Welding current leaves a turning table through a copper shoe that a spring presses up against it. The bush guides the shoe and insulates it from the machine. Heights are from the top of the deck.
- Deck: 5 mm steel, 25 mm hole.
- Table's underside: 40 mm above, turning.
- Shoe: 20 mm across, 26 mm long, with an M10 stud hanging from its lower end.
- Spring: 17 mm outside, 38 mm free, 5.1 N/mm, round the stud. It should press with about 60 N and still let the shoe sink 10 mm; it is solid at 14.4 mm.
- A sheet guard stands 18 mm from the bush's axis.
- 200 A passes through shoe and stud, so both get warm.
- 600 a year.

It must insulate, stay stiff when warm and guide a sliding shoe. Phenolic laminate does all three and does not soften as a thermoplastic would; it is turned from bar.

60 N needs 12 mm of compression, so the spring stands 26 mm long under the 26 mm shoe. That puts its seat 52 mm below the table, 12 mm under the deck's top. When the shoe sinks 10 mm the spring is 16 mm long, still clear of solid. The floor beneath is 8 mm thick, with a 10.5 mm hole for the stud.

The bore is 20.2 mm and guides the shoe over 20 mm of its length. The top ends 6 mm short of the table.

Above the deck the bush is 32 mm across, which gives a shoulder to rest on and leaves 2 mm to the guard. Below, it is 25.08 mm and presses into the 25 mm hole. The spring pushes it down on that shoulder, so it needs no other fixing.

The model, in build123d:

```python
"""Earth bush. The deck's top is at z = 30 (HEAD_TOP), not at z = 0."""

from build123d import *

LEAD_IN = 0.5
HEAD_TOP = 30
SHOE_D = 20
EARTH_BUSH_D, EARTH_BUSH_SEAT, EARTH_BUSH_Z, EARTH_BUSH_FLOOR = 32, 25, (10, 64), 8


def half_section(points):
    """The section of a round piece, from (diameter, z) corners."""
    with BuildSketch(Plane.XZ) as section:
        Polygon(*[(d / 2, z) for d, z in points], align=None)
    return section.sketch


SPRING_SEAT = EARTH_BUSH_Z[0] + EARTH_BUSH_FLOOR

(low, high), bore, seat = EARTH_BUSH_Z, SHOE_D + 0.2, EARTH_BUSH_SEAT + 0.08
with BuildPart() as bush:
    revolve(half_section([(10.5, low), (EARTH_BUSH_SEAT - 2, low), (seat, low + 1), (seat, HEAD_TOP), (EARTH_BUSH_D, HEAD_TOP), (EARTH_BUSH_D, high - LEAD_IN), (EARTH_BUSH_D - 1, high),
                          (bore + 1, high), (bore, high - LEAD_IN), (bore, SPRING_SEAT), (10.5, SPRING_SEAT)]), Axis.Z)

result = bush.part
```
